A bellows on the back of a finger ends in a closed round head, and this part must hold that head to a tray sewn on the glove. With the bellows' axis as height zero and y forward, the head is 12.6 mm across from y = −0.6 to 5.1, and tapers to 9.4 mm at its front end, 6.6; behind, it narrows to a 9.4 mm waist at −1.2, which runs back to −4.2, where the last fold begins. The tray is 16.1 mm wide inside and reaches from y = −2.55 to 8.55, with its floor at −11.1 and its rim at −6.2. Each side wall has a window 4.4 mm long, centred on y = 0, whose upper edge is at −8.15. A pad 7.8 mm wide rises 1.3 mm from the floor along the middle, from the rear wall. Two ribs, 9.7 mm across their outsides, rise from the floor and carry the head from y = 0.4 to 5.6. The bellows pushes forward with 16.8 N and pulls back with 8.3 N. It should come off for repair. Yearly need: 150,000.

The part has to stop the bellows both ways and still come off, but it need not hold air, because the head is closed. So it is a hollow hood with a fork. I mould it in PA6, whose thin walls can spring in for the snap.

It is 16 mm wide and 11 mm long, with a round top about the axis and 1.2 mm walls. The room inside clears the head by about 0.4 mm at its sides.

The rear wall drops into the waist. Its slot is 9.7 mm wide at the foot and, with its draft, 9.5 mm at the axis, so it just passes the 9.4 mm waist but overlaps the head by at least (12.6 − 9.7) / 2 = 1.45 mm on each side. Under vacuum the head pulls on this wall from inside; under pressure it moves forward about 0.6 mm and bears on the front wall. The slot runs down to the foot, so it also clears the tray's pad.

A barb on each side, 4 mm long, has a ramp below and a flat top at −8.2. It stands 0.4 mm into the tray's window. The front edges are rounded by 1 mm.

CAD program (CadQuery, mm):

```python
"""Tip cap."""

import cadquery as cq

FINE_DRAFT = 0.6  # degrees, on the cap's walls, room and slot
LIFT = 12  # bellows' axis over the panel that carries its seat
INLET_D = 9.4
CATCH_Z = -8.2
CATCH_PLAY = 0.1
SOLE_T = 1.1
BED = 0.2  # soles sink so far into the cloth
CAP_D, CAP_L, CAP_BACK, CAP_WALL = 16, 11, -2.5, 1.2
CAP_CATCH, CAP_CATCH_L, CAP_CATCH_Y = 0.4, 4, 0  # a barb at the open end of each side


def arch(width, low, start, end):
    """A round-topped section about the bellows' axis, extruded from start to end along y."""
    return (
        cq.Workplane("XZ", origin=(0, start, 0))
        .moveTo(-width / 2, 0)
        .lineTo(-width / 2, low)
        .lineTo(width / 2, low)
        .lineTo(width / 2, 0)
        .threePointArc((0, width / 2), (-width / 2, 0))
        .close()
        .extrude(start - end)
    )


SOLE_Z = -LIFT - BED
CAP_Y = CAP_BACK + CAP_L / 2
SEAT_FLOOR = SOLE_Z + SOLE_T


def vault(width, start, end, low):
    """A round-topped block about the bellows' axis, whose sides and ends lean in from its foot."""
    return (
        cq.Workplane("XY", origin=(0, (start + end) / 2, low))
        .rect(width, end - start)
        .extrude(width / 2 - low, taper=FINE_DRAFT)
        .intersect(arch(width, low, start, end))
    )


def cap_room():
    """The room of the bellows' head, and the fork in the rear wall that straddles its waist."""
    room = vault(CAP_D - 2 * CAP_WALL, CAP_BACK + CAP_WALL, CAP_BACK + CAP_L - CAP_WALL, SEAT_FLOOR)
    return room.union(vault(INLET_D + 0.3, CAP_BACK - 1, CAP_Y, SEAT_FLOOR))


def make_tip_cap():
    wall, barb_x = CAP_D / 2 - 0.3, CAP_D / 2 + CATCH_PLAY + CAP_CATCH
    barb = (
        cq.Workplane("XZ", origin=(0, CAP_CATCH_Y, 0))
        .polyline([(wall, CATCH_Z), (wall, CATCH_Z - 2.6), (barb_x, CATCH_Z - 0.3), (barb_x, CATCH_Z)])
        .close()
        .extrude(CAP_CATCH_L / 2, both=True)
    )
    return (
        vault(CAP_D, CAP_BACK, CAP_BACK + CAP_L, SEAT_FLOOR)
        .faces(">Y")
        .edges("not <Z")
        .fillet(1)
        .union(barb)
        .union(barb.mirror("YZ"))
        .cut(cap_room())
    )


result = make_tip_cap()
```
